A scrubbing brush hangs by three lugs in a 4 mm stainless drive plate, 174 mm across. Driving keeps the lugs home, but when the motor slows, the brush runs on and could twist itself off. Please design a catch that prevents this.

Measure from the brush's axis and the plate's top. The lug heads are 20 mm across and 5 mm high, at 66 mm radius, 120° apart. They rise through 22 mm holes at 18° and twist to 0°, where they are locked. The catch must let go by hand, without tools, at no more than 20 N on the brush's rim, which has a radius of 254 mm.

Drive sleeves fill the middle out to 40 mm radius. Above the plate, 7 mm are free near the hub and 14 mm further out. It runs wet, at 200 rpm, and the brush weighs 2.6 kg. One per machine, 200 machines a year.

Three springs that work in water and never need adjusting can be one flat piece of acetal. I cut it by laser from 4 mm sheet, so it needs no mould.

A ring from 44 to 53 mm radius clears the sleeves and the entry holes. Three roots reach outward from it between the lugs, each held by an M4 screw into the plate. From each root a finger 6 mm wide runs along the outside of the lug heads and ends in a round nose at 6°. The nose stands 2 mm in the head's way. Once the lug is home, only about 0.15 mm of play is left between them.

The finger is 43 mm long. Bending it by 2 mm strains it by 3 × 6 × 2 / (2 × 43²) = 1 %, which acetal stands repeatedly, and takes about 15 N. A sharp inner corner where each finger leaves its root would more than double the strain there, and the finger could crack. So that corner is rounded to a radius of 3 mm, which keeps the strain little above 1 %. The round noses turn the finger's 15 N into an estimated 5 to 10 N at the brush's rim, to be tested.

The same force must hold the brush when the motor slows. The brush's inertia is about 2.6 × 0.2² = 0.104 kg m², and 200 rpm are 21 rad/s. At the low end, 5 N at the rim hold 5 × 0.254 = 1.27 N m, which is enough if the motor takes at least 0.104 × 21 / 1.27 = 1.7 s to stop. That is to be tested too, with the brush off the floor. If the motor stops sooner, the fingers must be made stiffer, within the 20 N allowed.

The part in build123d (millimetres):

```python
"""Lug catch. On the drive plate: the round noses of three spring fingers click in behind the lugs' heads. An estimated 5 to 10 N at the brush's rim twist it on or off."""

import math
from build123d import *

LUG_PCD = 132
CATCH_ROOT, CATCH_NOSE, CATCH_BITE, CATCH_SCREWS = (-40, -25), 6, 2, (136, 3, -32.5)  # degrees from a locked lug; a nose stands so deep in its head's way
CUT = Mode.SUBTRACT


def outline(points):
    """A face through (x, y) or (x, y, corner radius)."""
    face = Face(Wire.make_polygon([p[:2] for p in points]))
    for x, y, r in (p for p in points if len(p) > 2):
        face = face.fillet_2d(r, [min(face.vertices(), key=lambda v: math.hypot(v.X - x, v.Y - y))])
    return face if face.normal_at().Z > 0 else -face


def oblong(x0, x1, y0, y1, r=0):
    return [(x, y, r)[:3 if r else 2] for x, y in ((x0, y0), (x1, y0), (x1, y1), (x0, y1))]


def rods(d, z0, z1, spots=((0, 0),), at=Plane.XY, mode=Mode.ADD):
    """Round bosses from z0 to z1 over a plane."""
    extrude([at.offset(z0) * Pos(x, y) * Face(Wire.make_circle(d / 2)) for x, y in spots], amount=z1 - z0, dir=at.z_dir, mode=mode)


def holes(d, z0, z1, spots=((0, 0),), at=Plane.XY):
    rods(d, z0, z1, spots, at, CUT)


def turned(profile, at=Plane.XY, mode=Mode.ADD, arc=(0, 360)):
    """A profile of (radius, z), revolved about the plane's z."""
    revolve(at * Rot(0, 0, arc[0]) * (Plane.XZ * outline(profile)), Axis(at.origin, at.z_dir), arc[1] - arc[0], mode=mode)


def polar(r, angle, x=0, y=0):
    return x + r * math.cos(math.radians(angle)), y + r * math.sin(math.radians(angle))


def circle_of(d, count, first=0):
    return [polar(d / 2, first + 360 * k / count) for k in range(count)]


head, nose = LUG_PCD / 2 + 10, 4
with BuildPart() as catch:
    turned(oblong(44, 53, 0, 4))
    for a in (0, 120, 240):
        turned(oblong(52, head + 7, 0, 4), arc=(a + CATCH_ROOT[0], a + CATCH_ROOT[1]))
        turned(oblong(head + 1, head + 7, 0, 4), arc=(a + CATCH_ROOT[1], a + CATCH_NOSE + 1))
        rods(2 * nose, 0, 4, [polar(head + nose - CATCH_BITE, a + CATCH_NOSE)])
    # The inner corner where each finger leaves its root is rounded, as the finger bends most there
    fillet([min(catch.edges(), key=lambda e: math.dist(tuple(e @ 0.5), (*polar(head + 1, a + CATCH_ROOT[1]), 2))) for a in (0, 120, 240)], 3)
    holes(4.5, -1, 5, circle_of(*CATCH_SCREWS))

result = catch.part
```
